Three hinges carry the small platform under a joystick's knob and keep it level. This is the flexible web of one of them. It joins a cross strip, on the negative side of the hinge line, to the platform on the positive side.

- Both are sandwiches with 0.075 mm between their skins for web and adhesive. Their edges lie 0.3 mm either side of the line. The strip is 13.7 mm wide.
- The strip's edge has a notch in its middle, 1.5 mm wide and 0.4 mm deep, which stays open.
- The platform's corners are hollowed by 2.8 mm circles, centred 1.4 mm from the line and 7.97 mm either side of the middle. Nothing may show in them.

The hinge rests at 46° and folds flat for the pocket. It should spring back to 46°. A pull on the knob loads it with about 0.5 N. The platform must not twist on it. Yearly need: 300.

With only 0.6 mm between the edges, the web has to be very thin. In 0.038 mm PET, set hot at 46°, the free arc is 0.57 mm long. Folding flat turns it by 0.80 rad and strains it by 0.019 × 0.80 / 0.57 = 2.7 %, which PET can still spring back from.

Width is what resists twist, so the film takes the strip's full 13.7 mm. A window 1.5 mm wide keeps the notch open and leaves two webs of 6.1 mm, set well apart. The window reaches 0.7 mm to either side of the line. A pull of 0.5 N gives 0.5 / (12.2 × 0.038) = 1.1 MPa.

The film is bonded 1.2 mm into the strip and 1.6 mm into the platform. There its edges are cut back along the two 2.8 mm circles, so none of it shows in the hollows. It is laser-cut.

The part in CadQuery (millimetres):

```python
"""Wrist film."""

import math
import cadquery as cq

FILM = 0.038
CORE = 0.075  # between the skins: the film, with sheet adhesive on each side
BOND = 0.025  # under a laminate; on the other sheets the dry adhesive is cut with them and counts with their thickness
BACK_T = 0.6
HUB_R = 6  # shoulders and wrists, from the centre
BAR_PITCH = 15
ARM_ANGLE = 46
GAP = 0.6
ROOT_LAP, LEAF_LAP = 1.2, 1.6  # a laminate's one sheet of film is left as a band across each hinge, bonded this far into both links; between the bands adhesive joins the skins
STRIP_W = BAR_PITCH - CORE - 2 * (BACK_T + BOND)
NOTCH_W = 1.5
NOTCH_DEEP = 0.4
SCALLOP_D, SCALLOP_AT = 2.8, 9.2  # the hollows in the platform's corners, from its centre
SCALLOPS = [(SCALLOP_AT * math.cos(math.radians(angle)), SCALLOP_AT * math.sin(math.radians(angle))) for angle in (60, -60)]
WRIST_FILM = dict(thickness=FILM, width=STRIP_W, gap=GAP, angle=ARM_ANGLE, holes=[(HUB_R - x, y, SCALLOP_D) for x, y in SCALLOPS], window=NOTCH_W)


def hinge_film(thickness, width, gap, angle, holes, window):
    """A film as it bends in its gap: the root lies along -x, the leaf is turned up by the angle."""
    c, s = math.cos(math.radians(angle)), math.sin(math.radians(angle))
    root_end, leaf_end = -gap / 2 - ROOT_LAP, gap / 2 + LEAF_LAP
    leaf = cq.Plane(origin=(0, 0, 0), xDir=(c, 0, s), normal=(-s, 0, c))

    path = (
        cq.Workplane("XZ")
        .moveTo(root_end, 0)
        .lineTo(-gap / 2, 0)
        .tangentArcPoint((gap / 2 * c, gap / 2 * s), relative=False)
        .lineTo(leaf_end * c, leaf_end * s)
    )
    film = cq.Workplane("YZ", origin=(root_end, 0, 0)).rect(width, thickness).sweep(path)

    for x, y, diameter in holes:
        film = film.cut(cq.Workplane(leaf).center(x, y).circle(diameter / 2).extrude(thickness, both=True))

    notch = gap / 2 + NOTCH_DEEP
    film = film.cut(cq.Workplane("XY", origin=(-notch, 0, 0)).box(notch, window, gap, centered=(False, True, True)))
    film = film.cut(cq.Workplane(leaf).box(notch, window, gap, centered=(False, True, True)))
    return film


result = hinge_film(**WRIST_FILM)
```
